The mast of a picking robot stands on a worm-driven turntable. One part must join the turntable's bearing and worm wheel to the mast's base plate, and let a slip ring hang through the middle.

Datum: the swivel axis and the worm wheel's top face.
- The wheel is 14 mm thick with a 35 mm bore. It lies on the bearing's inner ring, also 35 mm in bore.
- The ring has eight M4 threads on a 45 mm circle. The wheel has clearance holes to match.
- The mast plate's underside is at 18. It has a 35 mm bore, four M4 holes on the same circle, the first at 45° from x, and a hole for a 4 mm dowel on that circle at 22.5°.
- The fixed housing round it has a 57 mm opening.
- The slip ring is 25 mm in diameter.
- The wheel must be fixed and checked before the mast goes on.
- Load: 81 N down, 12 N m of tilt, 10 N m of torque.
- Two a year.

Wheel, bearing and mast must share one axis, so I give this part a spigot at each end. The lower one, 34.98 mm in diameter, goes through the wheel and 5 mm into the bearing's ring. The upper one enters the mast plate by 5 mm. Turning from 6061 bar keeps both true.

The body is 18 mm high and 56 mm across, 0.5 mm clear of the housing all round. A 28 mm bore passes the slip ring and leaves a 3.5 mm wall in the spigots.

The eight threads are shared out. Four screws in counterbores clamp this part and the wheel to the bearing while everything is still in view. The other four holes let the mast's screws through later. A dowel between two of the holes sets the mast's angle. The torque is 444 N at the screws' circle, about 111 N for each of the four M4 screws that hold the mast, which friction carries easily.

The model, in build123d:

```python
"""Swivel hub. Four screws fix it and the worm wheel to the bearing while all can be seen; its dowel then clocks the mast plate for the other four."""

import math
from collections import namedtuple
from build123d import *

UP = (0, 0, 1)
DOWN = (0, 0, -1)
LEAD_IN = 0.5
SLIP = 0.02  # comes off a shaft or spigot that slides into its seat
SEATED = 0.02  # comes off the hole that a dowel is pressed into
GLAND_THREAD = 16
RING_BORE = 35
RING_INNER_PCD = 45
WHEEL_T = 10
WHEEL_BOSS = 4
STAGE_DOWEL = (4, 12)
SWIVEL_HUB_D, SWIVEL_BORE, SWIVEL_HUB_L, SWIVEL_PILOT = 56, 28, 18, 5
FINE_PITCH = {GLAND_THREAD: 1.5}
PITCH = {2: 0.4, 3: 0.5, 4: 0.7, 5: 0.8, 6: 1, 8: 1.25, 12: 1.75, **FINE_PITCH}
CLEARANCE = {2: 2.4, 3: 3.4, 4: 4.5, 5: 5.5, 6: 6.6, 8: 9}
COUNTERBORE = {3: 6, 4: 8, 5: 10}
FLAT_HEAD = {3: (6.72, 2), 5: (11.2, 3)}  # across, key
Holes = namedtuple("Holes", "kind d depth along points screw blind sink", defaults=(None, False, 0))
FROM_TOP = (Align.CENTER, Align.CENTER, Align.MAX)
CUT = Mode.SUBTRACT


def clear(screw, depth, along, points):
    return Holes("plain", CLEARANCE[screw], depth, along, points, screw)


def counterbored(screw, depth, along, points, sink=None):
    return Holes("counterbored", CLEARANCE[screw], depth, along, points, screw, False, sink or screw + 0.4)


def reamed(d, depth, along, points, blind=False):
    return Holes("reamed", d, depth, along, points, None, blind)


def dowel_seats(dowel, along, points, depth=None):
    """A dowel is pressed in by half its length, or through a wall of that depth."""
    return reamed(dowel[0] - SEATED, depth or dowel[1] / 2 + 0.5, along, points, not depth)


def pilot_of(holes):
    """Size and full-diameter depth of the drill that goes ahead of a tap or reamer."""
    if holes.kind == "tapped":
        return round(holes.d - PITCH[holes.d], 2), holes.depth + 3 * PITCH[holes.d] * holes.blind
    if holes.kind == "reamed":
        return round(holes.d - 0.2, 1), holes.depth + 0.6 * holes.blind
    return holes.d, holes.depth


def at(origin=(0, 0, 0), z=UP, x=None):
    return Plane(origin, x_dir=x, z_dir=z).location


def drill(table):
    """Cuts a table of holes into the part that is being built."""
    for holes in table.values():
        with Locations(*[at(point, -Vector(holes.along)) for point in holes.points]):
            Cylinder(holes.d / 2, holes.depth, align=FROM_TOP, mode=CUT)
            if holes.kind == "counterbored":
                Cylinder(COUNTERBORE[holes.screw] / 2, holes.sink, align=FROM_TOP, mode=CUT)
            elif holes.kind == "countersunk":
                head = FLAT_HEAD[holes.screw][0] / 2
                Cone(0, head, head, align=FROM_TOP, mode=CUT)
            elif holes.kind == "bored":
                Cone(holes.d / 2, holes.d / 2 + 0.3, 0.3, align=FROM_TOP, mode=CUT)
            elif holes.blind:
                d, depth = pilot_of(holes)
                Cylinder(d / 2, depth, align=FROM_TOP, mode=CUT)
                with Locations((0, 0, -depth)):
                    Cone(0, d / 2, 0.3 * d, align=FROM_TOP, mode=CUT)


def outline(points, radius=0, plane=Plane.XY):
    """A closed sketch through points, with rounded corners."""
    area = sum(a[0] * b[1] - b[0] * a[1] for a, b in zip(points, [*points[1:], points[0]]))
    with BuildSketch(plane) as sketch:
        Polygon(*(points if area > 0 else points[::-1]), align=None)
        if radius:
            fillet(sketch.vertices(), radius)
    return sketch.sketch


def half_section(points):
    """The sketch of a turned piece from (diameter, z) pairs."""
    return outline([(d / 2, z) for d, z in points], plane=Plane.XZ)


def polar(radius, degrees):
    return radius * math.cos(math.radians(degrees)), radius * math.sin(math.radians(degrees))


def circle_of(pcd, count, z, first=0):
    return [(*polar(pcd / 2, first + k * 360 / count), z) for k in range(count)]


HUB_SPIGOT, HUB_FOOT, HUB_HEAD = RING_BORE - SLIP, -WHEEL_T - WHEEL_BOSS - SWIVEL_PILOT, SWIVEL_HUB_L + SWIVEL_PILOT
SWIVEL_HUB = [(SWIVEL_BORE + 2, HUB_FOOT), (HUB_SPIGOT - 1, HUB_FOOT), (HUB_SPIGOT, HUB_FOOT + LEAD_IN), (HUB_SPIGOT, 0), (SWIVEL_HUB_D, 0), (SWIVEL_HUB_D, SWIVEL_HUB_L), (HUB_SPIGOT, SWIVEL_HUB_L),
              (HUB_SPIGOT, HUB_HEAD - LEAD_IN), (HUB_SPIGOT - 1, HUB_HEAD), (SWIVEL_BORE + 2, HUB_HEAD), (SWIVEL_BORE, HUB_HEAD - 1), (SWIVEL_BORE, HUB_FOOT + 1)]
HUB_PIN = [round(v, 1) for v in polar(RING_INNER_PCD / 2, 22.5)]
SWIVEL_HUB_HOLES = dict(ring=counterbored(4, SWIVEL_HUB_L, DOWN, circle_of(RING_INNER_PCD, 4, SWIVEL_HUB_L)), mast=clear(4, SWIVEL_HUB_L, DOWN, circle_of(RING_INNER_PCD, 4, SWIVEL_HUB_L, 45)),
                        dowel=dowel_seats(STAGE_DOWEL, DOWN, [(*HUB_PIN, SWIVEL_HUB_L)]))

with BuildPart() as hub:
    revolve(half_section(SWIVEL_HUB), Axis.Z)
    drill(SWIVEL_HUB_HOLES)

result = hub.part
```
